Four of these hold a plate of electromagnets 23 mm above the aluminium base of a coaxial switch, and the rest of the stack stands on them. Each stands on an M3 thread in the base, 5.5 deep; above, the plate is 2 mm thick with a 3.4 hole, and the next spacer's M3 stud, 6 mm long, comes down through it. Coils 11.4 mm in diameter stand on both sides, their axes 10.7 mm from the pillar's. Pushing on a control plug loads one pillar with about 30 N, far less than tightening does. That makes 1200 a year, for dry indoor use.

The job is to set a height and pass screw tension between coils. A hexagon of 5 across flats leaves at least 2.1 mm to each coil, takes a spanner, and still has 1 mm of wall round an M3 thread. It is turned from hexagon bar, so the flats need no milling.

The stud below is 4.7 long and stays clear of the bottom of its 5.5 thread, so the shoulder seats and sets the height. A relief, 2.3 across and 1.1 long, lets the thread run out before that shoulder. It is also the weakest section, 4.2 mm², and takes the tightening. That is why the alloy is 7075-T6, which is much stronger than the common grades. It is non-magnetic too, so it draws no flux from the coils beside it.

At the top the thread is 5.8 deep, for the 4 mm of stud that comes through the plate.

The part in CadQuery (millimetres):

```python
"""Pillar."""

from math import cos, radians, tan
import cadquery as cq

LEAD_IN = 0.3  # chamfer where one piece enters another
EDGE_BREAK = 0.2
DRILL_POINT = 118
PITCH = {2: 0.4, 3: 0.5}  # ISO metric coarse
PILLAR_M = 3
PILLAR_AF, PILLAR_L, PILLAR_STUD = 5, 23, 4.7
COLUMN_TAP, RELIEF_D, RELIEF_W = 5.8, 2.3, 1.1


def point_length(d):
    return d / 2 / tan(radians(DRILL_POINT / 2))


def tap_drill_depth(m, depth):
    return depth + 1.5 * PITCH[m] + 0.05


def tapped(m, depth):
    """A blind thread with its tap-drill hole, down from the origin."""
    d = m - PITCH[m]
    drill_depth = tap_drill_depth(m, depth)
    return (
        cq.Workplane("XZ")
        .polyline([
            (0, 0),
            (m / 2 + EDGE_BREAK, 0),
            (m / 2, -EDGE_BREAK),
            (m / 2, -depth),
            (d / 2, -depth),
            (d / 2, -drill_depth),
            (0, -drill_depth - point_length(d)),
        ])
        .close()
        .revolve(360, (0, 0), (0, 1))
    )


length = PILLAR_L
stud = PILLAR_STUD

relief = cq.Workplane("XY").circle(RELIEF_D / 2).extrude(-RELIEF_W)
thread = (
    cq.Workplane("XY", origin=(0, 0, -stud))
    .circle(PILLAR_M / 2)
    .extrude(stud - RELIEF_W)
    .faces("<Z")
    .edges()
    .chamfer(LEAD_IN)
)

result = (
    cq.Workplane("XY")
    .polygon(6, PILLAR_AF / cos(radians(30)))
    .extrude(length)
    .union(relief)
    .union(thread)
    .cut(tapped(PILLAR_M, COLUMN_TAP).translate((0, 0, length)))
)
```
